Joins a tubular steel handle to a machined aluminium hub.

Datum: rear end of the hub's flat, on its centre line; x to the rear, y left.
- The flat is 44 mm wide and runs forward to x = -150. M8 threads lie at x = -18, -43 and -68, 17 mm deep.
- On the other face lies the handle's straight base, a 32 mm tube. Its centre line passes (-137, -10) and is turned 22°, so that its left end lies further forward. It is straight for at least 110 mm each way.
- The handle must come off the hub with ordinary tools.

Worst load: 500 N to the rear at the handle's tip, 354 mm above the face the tube lies on. Sweat and disinfectant. Four per machine, half of them turned over: 1000 a year.

A flat plate does this job, so it is laser cut. I take 10 mm S355, which welds to the tube. The push gives 500 × 359 = 180 N m about the plate's middle. At the front screw the plate is 92 mm wide, less a 9 mm hole, so the stress is 180 000 / 1377 = 130 MPa.

The outline starts at the hub's 44 mm and fans out to a slanted end, 136 mm long, that lies under the tube. This end reaches 12 mm to each side of the tube's centre line. There the tube stands 5.4 mm above the plate, which leaves a groove for a weld along both sides. Sweat and disinfectant would rust bare S355, so plate and handle are painted together after welding.

Three 9 mm holes take M8 screws. All corners are rounded to 5 mm. The plate has no countersinks, so either face can lie on the hub and one piece serves all four handles.

The model, in CadQuery:

```python
"""Saddle. In plan, for the upper left handle, whose tube is welded along the slanted end.

x and y run as in the brief, but the origin lies 72 mm to the rear of its datum; z = 0 is the face on the hub.
"""

import cadquery as cq

ARM_Y = 410
ARM_X = 587
HUB_T = 44
HUB_BACK = -72
SADDLE_T, SADDLE_HALF, SADDLE_SCREWS_X = 10, 68, (-140, -115, -90)
LOOP_AT = (378, 400)
LOOP_TURN = 22
CLEAR = {3: 3.4, 4: 4.5, 5: 5.5, 6: 6.6, 8: 9, 10: 11, 12: 13.5}


tube = cq.Location((LOOP_AT[0] - ARM_X, LOOP_AT[1] - ARM_Y, 0), (0, 0, 1), LOOP_TURN)
ends = [
    (tube * cq.Location((x, y, 0))).toTuple()[0][:2]
    for x, y in ((12, SADDLE_HALF), (-12, SADDLE_HALF), (-12, -SADDLE_HALF), (12, -SADDLE_HALF))
]
saddle = (
    cq.Workplane("XY")
    .polyline([*ends, (HUB_BACK, -HUB_T / 2), (HUB_BACK, HUB_T / 2)])
    .close()
    .extrude(SADDLE_T)
    .edges("|Z")
    .fillet(5)
    .faces(">Z")
    .workplane(origin=(0, 0, 0))
    .pushPoints([(x, 0) for x in SADDLE_SCREWS_X])
    .hole(CLEAR[8])
)

result = saddle
```
